The handle of a pool robot swings 85° each way from upright and must then stop dead, even when someone leans on it: 20 N m on each side. This part joins one arm to the body and makes the stop. It goes in from inside the body.

Datum: pivot axis, x outward from the robot's mid-plane, mm.

- Plain bush: bore 16, x 177.2 to 194.2.
- Body wall: inner face x 163. The hole for this part is 16.4 there and widens to 16.65 at the bush.
- Stop pillars, front and rear: flat tops, parallel to the stop's centre line at 85° and 9 from it, 18 to 28 out along that line, x 149.5 to 162.5.
- Strip above: underside 24.5 over the axis. Its tab at x 149 keeps this part in.
- Arm socket: x 206 to 221, 15.3 over, 12.7 root, seven ridges 2.5 wide at 45° pitch, the top one missing, 0.6° draft. A 4.2 x 19 screw enters from outside, its head seated at x 227.

Chlorinated water throughout; 40,000 a year.

I size this part for the twist. Counting only the spline's 12.5 mm root round its screw hole, 20 N m gives about 52 MPa in shear. Plain ABS or acetal would be overloaded, so I choose PBT with 30 % glass, which also takes up little water.

The shank starts at 16.05 mm and tapers by 0.55° a side, so it is down to 15.8 where the bush begins and turns freely. The part draws along its axis in a simple two-plate mould.

The head is 26 mm across and 13 thick, to spread the stop's load. Its stop arm is 18 mm wide and ends in a 23 mm radius about the axis, which passes 1.5 mm under the strip at any angle. That short reach has a price: each flank lands on only about 3.2 mm of the pillar, with some 1,020 N. I would test that contact first.

Head, stop arm and shank are cored from behind to even out the walls. One groove is left out, so the arm can't go on wrongly.

The part in CadQuery (millimetres):

```python
"""Pivot. Along Z, which is the brief's x; its stop arm points to +X, which is up when the handle is upright. The push that tips the robot twists it with 20 N m."""

import math
import cadquery as cq

DRAFT, LEAN = 1.0, 0.6  # usual draft; least draft, on deep walls and in bores
THIN = 2.5
PILOT = {4.2: 3.3}  # cored holes for tapping screws
PIVOT_D = 16.05
PIVOT_FLANGE_D = 26
PIVOT_X = 162.5
SPLINE_X = 206
PIVOT_END_X = 221
SPLINES, SPLINE_D, SPLINE_ROOT, SPLINE_W = 8, 15.1, 12.5, 2.7
STOP_R = 23
STOP_W = 18
STOP_T = 13


def slope(angle):
    return math.tan(math.radians(angle))


def level(z, down=False):
    """A workplane (x, y) at that height."""
    return cq.Workplane(cq.Plane((0, 0, z), (1, 0, 0), (0, 0, -1 if down else 1)))


def splined(z, more):
    """The section of the pivot's end. The groove on +X is left out, so that an arm fits one way only."""
    r = SPLINE_D / 2 + more
    root = SPLINE_ROOT / 2 + more
    w = SPLINE_W / 2 - more
    rim = math.sqrt(r**2 - w**2)

    def turned(k, u, v):
        a = 2 * math.pi * k / SPLINES
        return (u * math.cos(a) - v * math.sin(a), u * math.sin(a) + v * math.cos(a))

    section = level(z).moveTo(*turned(1, rim, -w))
    for k in range(1, SPLINES):
        section = section.lineTo(*turned(k, root, -w)).lineTo(*turned(k, root, w)).lineTo(*turned(k, rim, w))
        if k < SPLINES - 1:
            section = section.threePointArc(turned(k + 0.5, r, 0), turned(k + 1, rim, -w))
    return section.threePointArc((r, 0), turned(1, rim, -w)).close().val()


def spline():
    """Along Z, with draft toward its end."""
    taper = (PIVOT_END_X - SPLINE_X) * slope(LEAN)
    return cq.Workplane(obj=cq.Solid.makeLoft([splined(SPLINE_X, 0), splined(PIVOT_END_X, -taper)], True))


back = PIVOT_X - STOP_T

# The stop arm's end is an arc about the axis, so that it swings clear under the centre strip
arm = (
    level(back)
    .center((STOP_R + 1) / 2, 0)
    .rect(STOP_R + 1, STOP_W)
    .extrude(STOP_T, taper=LEAN)
    .intersect(level(back).circle(STOP_R).extrude(STOP_T, taper=LEAN))
)

pivot = (
    level(back)
    .circle(PIVOT_FLANGE_D / 2)
    .extrude(STOP_T, taper=LEAN)
    .union(arm)
    .union(level(PIVOT_X).circle(PIVOT_D / 2).extrude(SPLINE_X - 0.2 - PIVOT_X, taper=0.55))
    .union(level(SPLINE_X - 0.2).circle(SPLINE_D / 2).extrude(0.2))
    .union(spline())
)

# The hollows of head, stop arm and stem, and the hole for the screw
head_hollow = level(back).circle((PIVOT_FLANGE_D - 7) / 2).extrude(STOP_T - 3.5, taper=DRAFT)
arm_hollow = (
    level(back)
    .center((12.5 + STOP_R - 3.5) / 2, 0)
    .placeSketch(cq.Sketch().rect(STOP_R - 3.5 - 12.5, STOP_W - 7).vertices().fillet(2))
    .extrude(STOP_T - 3.5, taper=DRAFT)
)
stem_bore = level(back).circle(8.4 / 2).extrude(SPLINE_X - THIN - back, taper=LEAN)
pilot = (
    level(PIVOT_END_X, down=True)
    .circle((PILOT[4.2] + 0.1) / 2)
    .extrude(PIVOT_END_X - SPLINE_X + THIN, taper=0.55)
)

result = pivot.cut(head_hollow).cut(arm_hollow).cut(stem_bore).cut(pilot)
```
